Where a robot's cables enter its lower link, a Ø34 bundle has to be held still so that only the free loop before it moves. Two M8 threads, 32 mm apart, lie in faced pads on the link; the bundle runs parallel to the line through them, its centre 120 mm off the pads and 62 mm to one side. It sits in a bought rubber-lined clamp with a flat tab, whose underside lies 20 mm from the bundle's centre and whose M6 screw is 34 mm from it, toward the pads. The loop weighs about 2 kg and jerks at up to 5 g, so reckon with 100 N in any direction. The place is hosed down, and 800 pieces are needed a year.

An angle does this with one bend: a foot on the pads and a leg that carries the clamp's tab. I cut it by laser from 6.35 mm mild steel and bend it with a 7 mm inside radius, which needs no special tool.

The clamp puts the leg's outer face at 62 − 20 = 42 mm from the screw line and its thread at 120 − 34 = 86 mm off the pads. The leg ends at 100 mm, so 14 mm remain beyond the thread's centre, 11 mm of them solid metal.

The thickness comes from the thread. In 6.35 mm an M6 has six turns, so the clamp needs no loose nut behind it; a 3 mm sheet would leave three. Strength follows easily: 100 N × 120 mm on a section 56 mm wide is 12,000 / 376 = 32 MPa.

The two 9 mm holes sit clear of the bend, so the screw heads lie flat. Free corners are rounded to 6 mm to spare the cables, and zinc plating keeps off rust.

The model, in CadQuery:

```python
"""Long bracket."""

import cadquery as cq

CLEAR = {8: 9}

PLATE = 6.35
BEND_R, ANGLE_WIDTH, ANGLE_HEEL, ANGLE_TOE, ANGLE_HOLES = 7, 56, 42, 14, 32

leg, half, inner = 100, ANGLE_WIDTH / 2, ANGLE_HEEL - PLATE  # leg: height of the leg

angle = (
    cq.Workplane("YZ")
    .moveTo(-ANGLE_TOE, 0)
    .lineTo(ANGLE_HEEL - BEND_R - PLATE, 0)
    .tangentArcPoint((ANGLE_HEEL, BEND_R + PLATE), relative=False)
    .lineTo(ANGLE_HEEL, leg)
    .lineTo(inner, leg)
    .lineTo(inner, PLATE + BEND_R)
    .tangentArcPoint((inner - BEND_R, PLATE), relative=False)
    .lineTo(-ANGLE_TOE, PLATE)
    .close()
    .extrude(half, both=True)
    .edges("(|Z and <Y) or (|Y and >Z)")
    .fillet(6)
)

angle = (
    angle.faces("<Z")
    .workplane(origin=(0, 0, 0))
    .pushPoints([(-ANGLE_HOLES / 2, 0), (ANGLE_HOLES / 2, 0)])
    .hole(CLEAR[8])
)

# M6 thread through the leg
angle = (
    angle.faces(">Y")
    .workplane(origin=(0, ANGLE_HEEL, leg - ANGLE_TOE))
    .hole(6)
)

result = angle
```
